This part joins the front right arm of a folding spray drone to its frame, and carries the fixed half of the fold. Datum: a point on the beams' flat underside; x right, y rearward, z down.

- Beams: 36 mm deep, with 5.5 mm holes at (-20, 0), (-20, 35), (-50, 32) and (-72, 32).
- Arm: its level axis passes 27 mm below the datum and points 41° forward of x. Its stop face lies 50 mm out.
- Fold pin: 10 mm, with a 16 mm head; 37.5 mm to the rear of the arm's axis, its top leaning 20° away from the arm. The arm's knuckle with its bushes is 41 mm high.
- The arm folds 128° rearward onto a stop.
- Latch pin: 5 mm, 15 mm inboard of the stop face and 35 mm above the arm's axis, measured parallel to the leaning fold pin.
- Cables pass along that axis, through a 36 mm seal seat.
- The latch's link pin, also 5 mm, lies 12 mm inboard of the latch pin and 1.8 mm higher; it swings 7 mm down as the latch opens.
- A leg socket begins at y = 49 between x = -34 and 0; its outer edge slants from there to x = 15 at y = 72.
- Lift: 284 N, 635 mm beyond the stop face.
- Outdoors, wet; 20,000 a year.

The lift puts 284 N × 0.635 m = 180 N m into the fold. If the pin takes it all, over 49 mm between the middles of the cheeks, each cheek sees 3.7 kN. On 10 × 7.5 mm in the lower cheek that is 50 MPa, which cast A380 carries.

Die casting forms floor, wall, wings and fork in one piece, and at 20,000 a year it repays its die. The die opens square to the arm, so the walls are drafted that way.

- The 6 mm floor rises to 12 mm at its bosses, tapped M5 from the beam side.
- A wall, 6.5 mm thick at its foot, stands across the arm. Its wings and a 4.6 mm rib run back toward the last screws and dip to clear the cables.
- A web closes the fork to a box behind the pin, and stops the folded arm.
- The fork's slot is milled to 41.3 mm, which leaves 0.3 mm of play. The pin's holes are reamed.
- The cable bore flares at the stop face, where the cables bend.

The model, in build123d:

```python
"""Front bracket right."""

import math
from collections import namedtuple
from functools import cache
from build123d import *

def tan(degrees):
    return math.tan(math.radians(degrees))


def polar(radius, degrees):
    return radius * math.cos(math.radians(degrees)), radius * math.sin(math.radians(degrees))


def rect(x0, x1, y0, y1, radius=0):
    return [(x0, y0, radius), (x1, y0, radius), (x1, y1, radius), (x0, y1, radius)]


BOTH = (1, -1)
FRONT, REAR = 1, -1
DRAFT = 1.5
PITCH = {3: 0.5, 4: 0.7, 5: 0.8, 6: 1, 8: 1.25, 10: 1.5}  # ISO 261 coarse threads
FINE_PITCH = {8: 1}
UP = (0, 0, 1)
DOWN = (0, 0, -1)
FRAME_Y = -5  # the frame's middle
BEAM_H = 36
BEAM_Z = 543
CORNER_X, CORNER_Y = 180, 217  # where an arm's axis leaves its bracket's wall
ARM_LIFT = 27  # that axis lies above the beams at the rear and below them in front
ARM_SWEEP = 41
ARM_RISE = {FRONT: 0, REAR: 1.6}
FORK_LENGTH = {FRONT: 50, REAR: 40}
HINGE_ROLL = {FRONT: -20, REAR: 5}  # front arms fold down, rear arms up
FOLD_ANGLE = {FRONT: 128, REAR: 133}
TUBE_D = 40
TUBE_WALL = 2
PIN_Y, PIN_D, PIN_HEAD_D, EYE_R = 37.5, 10, 16, 12
HINGE_FLANGE = 1.5
KNUCKLE, FORK_OUT, FORK_PLAY = 19, 28, 0.3  # half heights
FORK_IN = KNUCKLE + HINGE_FLANGE
FLANK_FROM, FLANK_SLOPE = (4, EYE_R - 0.1), 27  # from the pin: the knuckle's flank, which stops the folded arm
SLEEVE_D = 47
CABLE_BORE = 36.5
FORK_BORE_DRAFT = 0.9
FORK_BORE = {end: TUBE_D - 2 * TUBE_WALL + 2 * (FORK_LENGTH[end] - 1) * tan(FORK_BORE_DRAFT) for end in BOTH}  # as wide as the tube where the seal sits
LATCH_PIVOT = (-15, 35)
LINK_PIVOT = (-27, 36.8)
LATCH_PIN_D = 5
LATCH_RIB = 3.2
LATCH_TOP = 42.5
BRACKET_SCREWS = [(-20, 0), (-20, 35), (-50, 32), (-72, 32)]  # from the corner, y toward the frame's middle
BRACKET_FLOOR, BRACKET_BOSS, BRACKET_WALL, BRACKET_RIB, BRACKET_H = 6, 12, 6.6, 4.6, 74
BRACKET_RIB_Y = -21  # behind the wall, beside the cables
BRACKET_CREST = (-9, BRACKET_H)
BRACKET_RIB_EDGE, BRACKET_WING_EDGE = [(-35, 22, 45), (-73, BRACKET_BOSS - 1)], [(-56, 20, 30), (-84, BRACKET_BOSS)]


def corners_of(points):
    """For each (x, y[, radius]): its place, the ways to its two neighbours, and its radius."""
    spots = [Vector(p[0], p[1]) for p in points]
    return [(c, (spots[k - 1] - c).normalized(), (spots[(k + 1) % len(spots)] - c).normalized(), p[2] if len(p) > 2 else 0)
            for k, (c, p) in enumerate(zip(spots, points))]


def sketch(points, plane=Plane.XY):
    """A polygon with rounded corners."""
    rounds = []
    for c, back, on, radius in corners_of(points):
        half = math.acos(max(-1, back.dot(on))) / 2
        reach = radius / math.tan(half)
        middle = c + (back + on).normalized() * (radius / math.sin(half) - radius) if radius else None
        rounds.append((c + back * reach, middle, c + on * reach))
    edges = []
    for k, (start, middle, end) in enumerate(rounds):
        edges.append(Edge.make_line(rounds[k - 1][2], start))
        if middle is not None:
            edges.append(Edge.make_three_point_arc(start, middle, end))
    return plane.location * Face(Wire(edges))


def inset(points, amount):
    """The same polygon with every side moved inward."""
    turn = math.copysign(1, sum(a[0] * b[1] - a[1] * b[0] for a, b in zip(points, [*points[1:], points[0]])))
    moved = []
    for c, back, on, radius in corners_of(points):
        sine = on.cross(back).Z * turn
        spot = c + (back + on) * (amount / sine)
        moved.append((spot.X, spot.Y, radius and max(radius - math.copysign(1, sine) * amount, 0.3)))
    return moved


def drafted(points, z0, z1, draft=DRAFT, plane=Plane.XY, mode=Mode.ADD, lean=(0, 0)):
    """Extrudes an outline from z0, narrowing toward z1; lean: how far it wanders in x and y for each mm."""
    far = [(x + lean[0] * (z1 - z0), y + lean[1] * (z1 - z0), r) for x, y, r in inset(points, abs(z1 - z0) * tan(draft))]
    return loft([sketch(points, plane.offset(z0)), sketch(far, plane.offset(z1))], ruled=True, mode=mode)


def prism(points, z0, z1, plane=Plane.XY, mode=Mode.ADD):
    return extrude(sketch(points, plane.offset(z0)), z1 - z0, dir=plane.z_dir, mode=mode)


def boss(d, z0, z1, spots=((0, 0),), draft=DRAFT, plane=Plane.XY, mode=Mode.ADD):
    """Round bosses, d across at z0 and narrowing toward z1."""
    profile = [(0, z0), (d / 2, z0), (d / 2 - abs(z1 - z0) * tan(draft), z1), (0, z1)]
    one = Solid.revolve(sketch(profile, Plane.XZ), 360, Axis.Z)
    add([plane.location * Pos(x, y) * one for x, y in spots], mode=mode)


def core(d, z0, z1, spots=((0, 0),), draft=0, plane=Plane.XY):
    """Round holes, d across at z0."""
    boss(d, z0, z1, spots, draft, plane, Mode.SUBTRACT)


Drilled = namedtuple("Drilled", "at along d depth kind", defaults=["plain"])  # kind: plain, tap, fine tap or ream
TAPS = {"tap": PITCH, "fine tap": FINE_PITCH}


def drill(holes):
    """Machined holes; a tapped one is drilled three pitches deeper than its thread."""
    tools = []
    for at, along, d, depth, kind in holes:
        profile = [(0, 0), (d / 2, 0), (d / 2, depth)]
        if kind in TAPS:
            pitch = TAPS[kind][d]
            profile += [((d - pitch) / 2, depth), ((d - pitch) / 2, depth + 3 * pitch)]
        radius, end = profile[-1]
        profile.append((0, end + radius / tan(59)))
        tools.append(seat(at, along) * Solid.revolve(sketch(profile, Plane.XZ), 360, Axis.Z))
    add(tools, mode=Mode.SUBTRACT)


def seat(at, out):
    """The place of a screw or pin whose head looks along out."""
    return Plane(at, z_dir=out).location


def point(place, *at):
    return tuple((place * Pos(*at)).position)


def way(place, direction):
    return tuple(Vector(point(place, *direction)) - place.position)


def placed(place, holes):
    return [h._replace(at=point(place, *h.at), along=way(place, h.along)) for h in holes]


def corner_place(side, end):
    """A bracket's origin: on top of the beams at the rear, turned over under them in front."""
    at = Pos(side * CORNER_X, FRAME_Y + end * CORNER_Y, BEAM_Z - end * BEAM_H / 2)
    return at * Rot(180, 0, 0) if end == FRONT else at


def arm_place(side, end):
    bearing = 90 - side * (90 - end * ARM_SWEEP)
    return Pos(point(corner_place(side, end), 0, 0, ARM_LIFT)) * Rot(0, 0, bearing) * Rot(0, -ARM_RISE[end], 0) * Pos(FORK_LENGTH[end], 0, 0)


def hand(side, end):
    """1 where the fold's pin lies on the arm's +y."""
    return -side * end


def hinge_place(side, end):
    return arm_place(side, end) * Rot(hand(side, end) * HINGE_ROLL[end], 0, 0)


def hinge_in_bracket(side, end):
    return corner_place(side, end).inverse() * hinge_place(side, end)


def bracket_holes(side, end):
    flip, (px, pz), (qx, qz) = hand(side, end), LATCH_PIVOT, LINK_PIVOT
    at_hinge = [Drilled((0, flip * PIN_Y, FORK_OUT), DOWN, PIN_D, 2 * FORK_OUT + 2, "ream"), Drilled((0, flip * PIN_Y, FORK_OUT), DOWN, PIN_HEAD_D, 12, "ream"),
                Drilled((px, -6 * flip, pz), (0, flip, 0), LATCH_PIN_D, 13),
                Drilled((qx + 0.3, -6 * flip, qz - 3.6), (0, flip, 0), 13.5, 12)]  # the link's pin swings in here
    return [*placed(hinge_in_bracket(side, end), at_hinge), *(Drilled((side * x, y, 0), UP, 5, BRACKET_BOSS + 2, "tap") for x, y in BRACKET_SCREWS)]


BRACKET_FACE = Plane.XZ.rotated((0, 0, -ARM_SWEEP))  # x along the arm, y along the part's z, which is down
BRACKET_HEEL = [(-70, 45), (-70 - 15 * tan(ARM_SWEEP), 30)]  # square to the arm, for the gate
BRACKET_WAIST = (8, BRACKET_HEEL[0][1], 20)  # clears the front leg's socket
FORK_WEB = [(15, 16), (19, FORK_IN + 0.5), (27, FORK_IN + 0.5), (27, FORK_IN + 4.5), (14, 22.8), (10, 20)]  # from the sleeve to each cheek


def fold_stop(end, out):
    """Where the folded knuckle's flank lies, so far outside the pin."""
    reach = FLANK_FROM[0] * polar(1, FLANK_SLOPE)[1] + FLANK_FROM[1] * polar(1, FLANK_SLOPE)[0]
    cos, sin = polar(1, FOLD_ANGLE[end] - FLANK_SLOPE)
    return (out * cos - reach) / sin, PIN_Y + out


@cache
def bracket_casting(end):
    """The right-hand bracket: a floor on the beams, a wall across the arm with two wings, and the fork."""
    wall = [(*point(Rot(0, 0, -ARM_SWEEP), x, y, 0)[:2], r) for x, y, r in ((0, -41, 7), (0, 62, 2), (-19, 62, 9))]
    floor = [*((x, y, 3) for x, y in BRACKET_HEEL), (-66, -25, 4), *wall, BRACKET_WAIST]
    room = inset([(-120, BRACKET_WAIST[1]), (-120, -17), wall[0], (*wall[1][:2], 8.5), wall[2], BRACKET_WAIST], BRACKET_WALL)
    hinge, flip, back = hinge_in_bracket(1, end), hand(1, end), -FORK_LENGTH[end] - 2.5
    stop_face = Plane(hinge * Plane.YZ.location)
    tie = [(back, PIN_Y + 7.4), fold_stop(end, 8), fold_stop(end, EYE_R - 0.6), (back, PIN_Y + EYE_R)]
    lean = polar(-tan(ARM_RISE[end]), -ARM_SWEEP)  # the die opens square to the arm
    with BuildPart() as fork:
        boss(SLEEVE_D, 0, back, draft=-0.7, plane=Plane.YZ)
        for face in BOTH:
            with BuildPart():
                prism([(back, flip * (CHEEK_FROM + 1)), (0, flip * (CHEEK_FROM + 2)), (0, flip * (PIN_Y - EYE_R)), (EYE_R, flip * (PIN_Y - EYE_R + 0.3), EYE_R - 0.5),
                       (EYE_R, flip * (PIN_Y + EYE_R - 0.3), EYE_R - 0.5), (back, flip * (PIN_Y + EYE_R + 0.6))], -40, 40)
                prism([(back, face * (FORK_IN - 0.9)), (EYE_R, face * (FORK_IN - 0.25)), (EYE_R, face * (FORK_OUT + 0.25)), (back, face * (FORK_OUT + 0.9))],
                      -50, 50, Plane.XZ, Mode.INTERSECT)
            drafted([(flip * y, face * z) for y, z in FORK_WEB], 0, back, -0.7, Plane.YZ)
        prism([(x, flip * y) for x, y in tie], -FORK_IN, FORK_IN)  # closes the fork to a box, and stops the folded arm
        drafted(rect(-LATCH_RIB - 0.5, LATCH_RIB + 0.5, 22, LATCH_TOP - 0.6, 1), back, LATCH_PIVOT[0] + 6.5, draft=1, plane=Plane.YZ)
    with BuildPart() as bracket:
        drafted(floor, 0, BRACKET_H, 1, lean=lean)
        drafted(room, BRACKET_FLOOR, BRACKET_H, -1.2, mode=Mode.SUBTRACT, lean=lean)
        with BuildPart():
            rib = rect(BRACKET_RIB_EDGE[-1][0], -3, BRACKET_RIB_Y - BRACKET_RIB / 2, BRACKET_RIB_Y + BRACKET_RIB / 2)
            drafted([point(Rot(0, 0, -ARM_SWEEP), x, y, 0)[:2] for x, y, _ in rib], BRACKET_FLOOR, BRACKET_H, 0.6, lean=lean)
            prism([BRACKET_CREST, *BRACKET_RIB_EDGE, (-120, BRACKET_H)], -90, 90, BRACKET_FACE, Mode.SUBTRACT)
        prism([BRACKET_CREST, *BRACKET_WING_EDGE, (-120, BRACKET_H)], -90, 90, BRACKET_FACE, Mode.SUBTRACT)
        boss(11, BRACKET_FLOOR, BRACKET_BOSS, BRACKET_SCREWS, draft=4)
        core(3.9, BRACKET_BOSS, 3, BRACKET_SCREWS, draft=4)
        add(hinge * fork.part)
        prism([(0, 0), (2, -30), (-20, -30), (-20, 0)], -60, 60, BRACKET_FACE, Mode.SUBTRACT)
        core(FORK_BORE[end], 0, back - BRACKET_WALL, draft=FORK_BORE_DRAFT, plane=stop_face)
        core(CABLE_BORE + 5, 0, -5, draft=35, plane=stop_face)  # eases the cables round the fold
    return bracket.part


FORK_SLOT, FORK_CORNER = 13, 3.2  # the cheeks are milled this far behind the pin
CHEEK_FROM = PIN_Y - EYE_R - FORK_CORNER
FORK_CUTS = [(-FORK_IN, FORK_IN + FORK_PLAY), (FORK_OUT, FORK_OUT + 8), (-FORK_OUT - 8, -FORK_OUT)]


def cheek_cut(flip, z0, z1):
    return rect(flip * CHEEK_FROM, flip * 60, z0, z1, FORK_CORNER)


@cache
def hinge_bracket(end):
    flip = hand(1, end)
    with BuildPart() as bracket:
        add(bracket_casting(end))
        for z0, z1 in FORK_CUTS:
            prism(cheek_cut(flip, z0, z1), -FORK_SLOT, FORK_SLOT, Plane(hinge_in_bracket(1, end) * Plane.YZ.location), Mode.SUBTRACT)
        drill(bracket_holes(1, end))
    return bracket.part


result = hinge_bracket(FRONT)
```
